This is the floor of a quadcopter's centre frame. It clamps four arms against an upper plate 22 mm above it and carries the electronics and the payload. Datum: craft centre, x across, y toward the tail, in mm.

- Arms 22 mm wide, at 35° to x; M5 bolts at (±55.8, ±86.6) and (±88.6, ±109.5).
- M3 spacers at (±17, -125), (±14.5, -82), (±38, ±59), (±21.5, 103), (±13, 157).
- Speed controller: M3 on a 30.5 square at the centre, body 62 square.
- Regulator: M2 on 21 x 33 about y = -56, board 28 wide.
- Video transmitter: M2 on a 20 square about y = 130.
- A cable tie holds a 16 mm capacitor down at y = 57.
- Payload in 20 mm webbing, clear of the boards; 98 N may hang at one place.
- Each arm brings 85 N upward, 136 mm beyond its outer bolt.
- Outdoor use, low mass, 500 a year.

Everything mates in one plane, so a flat plate does the job: 3 mm 7075-T6, routed, tumbled and anodised. Each arm brings 85 × 0.136 = 11.6 N m at its outer bolt, shared with the upper plate. I estimate about 140 MPa at full thrust, to be tested, and 7075 leaves a wide margin.

The outline follows the loads. Four lobes reach out under the arms past the outer bolts, and the waist between them narrows to 72 mm.

The payload needs no brackets. Eight slots of 26 x 4 mm stand in pairs at x = ±21 and ±30, y = ±46, and leave four bars 5 mm wide for the webbing to go round, outboard of the regulator and behind or ahead of the speed controller. With 98 N at mid-bar the stress is 98 × 26 / 8 / 7.5 = 42 MPa.

A 22 mm square vent opens under the speed controller. Two three-sided windows and three cross slots open up the nose. Two 3.4 mm holes at x = ±9.1 pass the cable tie.

CAD program (CadQuery, mm):

```python
"""Bottom plate."""

import math
import cadquery as cq

SIDES = (-1, 1)
M2_CLEAR = 2.4
M3_CLEAR = 3.4
M5_CLEAR = 5.3
MOTOR_X, MOTOR_Y, ARM_ANGLE = 200, 187.5, 35
ROTORS = {
    "front right": (-1, -1, 1, 45),
    "front left": (1, -1, -1, 73),
    "rear left": (1, 1, 1, 97),  # the rear pair changes hands, so that diagonal rotors turn alike and the craft can yaw
    "rear right": (-1, 1, -1, 62),
}
PLATE_T = 3
TUBE = 22
ARM_BOLTS = (-176, -136)
BOTTOM_LOBE = -123
NOSE_POST, HOOD_POST, SIDE_POST, PLUG_POST, TAIL_POST = (17, -125), (14.5, -82), (38, 59), (21.5, 103), (13, 157)
SLOT_L = 26
SIDE_SLOT_W = 4
NOSE_SLOTS, NOSE_SLOT_L, NOSE_SLOT_W = (-90, -103, -116), 22, 7
TIE_WINDOW = [(40, -88, 2), (28.5, -113, 2), (79, -116.5, 2)]
BELLY_VENT = 22
PAYLOAD_SLOTS, PAYLOAD_Y = (21, 30), 46  # a payload strap goes round the bar between each pair, clear of the electronics
STACK = 30.5  # M3 on the 30.5 mm square of flight stacks
TIE_Y = 57
TIE_HOLE_X = 9.1
REG_Y = -56
REG_HOLES = (21, 33)
VTX_Y = 130
VTX_HOLES = 20


def both(*places):
    return [(side * x, y) for x, y in places for side in SIDES]


def square(x, y, at=(0, 0)):
    return [(at[0] + i * x / 2, at[1] + j * y / 2) for j in SIDES for i in SIDES]


def on_arm(along, across, sy, sx=1):
    """x and y of a place on an arm; across is positive toward the nose on a front arm, toward the tail on a rear one."""
    c, s = math.cos(math.radians(ARM_ANGLE)), math.sin(math.radians(ARM_ANGLE))
    return sx * (MOTOR_X + along * c - across * s), sy * (MOTOR_Y + along * s + across * c)


def rounded(corners):
    """A closed outline from corners (x, y, radius)."""
    points = [cq.Vector(x, y) for x, y, _ in corners]
    path = cq.Workplane("XY")
    for i, (_, _, r) in enumerate(corners):
        corner = points[i]
        before = (points[i - 1] - corner).normalized()
        after = (points[(i + 1) % len(points)] - corner).normalized()
        half_angle = before.getAngle(after) / 2
        reach = r / math.tan(half_angle)
        start, end = corner + before * reach, corner + after * reach
        middle = corner + (before + after).normalized() * (r / math.sin(half_angle) - r)
        path = path.lineTo(start.x, start.y) if i else path.moveTo(start.x, start.y)
        path = path.threePointArc((middle.x, middle.y), (end.x, end.y))
    return path.close()


def symmetric(half):
    return rounded(half + [(-x, y, r) for x, y, r in reversed(half)])


POSTS = both(NOSE_POST, HOOD_POST, (SIDE_POST[0], -SIDE_POST[1]), SIDE_POST, PLUG_POST, TAIL_POST)
BOLTS = [on_arm(u, 0, sy, sx) for sx, sy, _, _ in ROTORS.values() for u in ARM_BOLTS]
STACK_HOLES = square(STACK, STACK)
SMALL_HOLES = square(*REG_HOLES, (0, REG_Y)) + square(VTX_HOLES, VTX_HOLES, (0, VTX_Y))
TAIL_EDGE = [(*on_arm(-173, TUBE / 2, 1), 10), (34, 104, 15), (20.5, 119, 15), (20.5, 162, 6), (8, 162, 4), (4, 158, 4)]

half = TUBE / 2
outline = [
    (5, -129, 8), (17, -134.5, 3), (23, -130, 4), (22, -121.5, 2),
    (*on_arm(BOTTOM_LOBE, half, -1), 2), (*on_arm(BOTTOM_LOBE, -half, -1), 2), (*on_arm(-198, -half, -1), 6),
    (44, -30, 6), (36, -21, 6), (36, 21, 6), (44, 30, 6),
    (*on_arm(-198, -half, 1), 6), (*on_arm(BOTTOM_LOBE, -half, 1), 2), (*on_arm(BOTTOM_LOBE, half, 1), 2), *TAIL_EDGE,
]
plate = symmetric(outline).extrude(PLATE_T)
for side in SIDES:
    plate = plate.cut(rounded([(side * x, y, r) for x, y, r in TIE_WINDOW]).extrude(PLATE_T))
plate = plate.cut(cq.Workplane("XY").rect(BELLY_VENT, BELLY_VENT).extrude(PLATE_T).edges("|Z").fillet(5))
plate = (
    plate.faces(">Z").workplane(origin=(0, 0, 0))
    .pushPoints([(0, y) for y in NOSE_SLOTS])
    .slot2D(NOSE_SLOT_L, NOSE_SLOT_W)
    .cutThruAll()
    .pushPoints([place for x in PAYLOAD_SLOTS for place in square(2 * x, 2 * PAYLOAD_Y)])
    .slot2D(SLOT_L, SIDE_SLOT_W, 90)
    .cutThruAll()
    .pushPoints(BOLTS)
    .hole(M5_CLEAR)
    .pushPoints(POSTS + STACK_HOLES + both((TIE_HOLE_X, TIE_Y)))
    .hole(M3_CLEAR)
    .pushPoints(SMALL_HOLES)
    .hole(M2_CLEAR)
)

result = plate
```
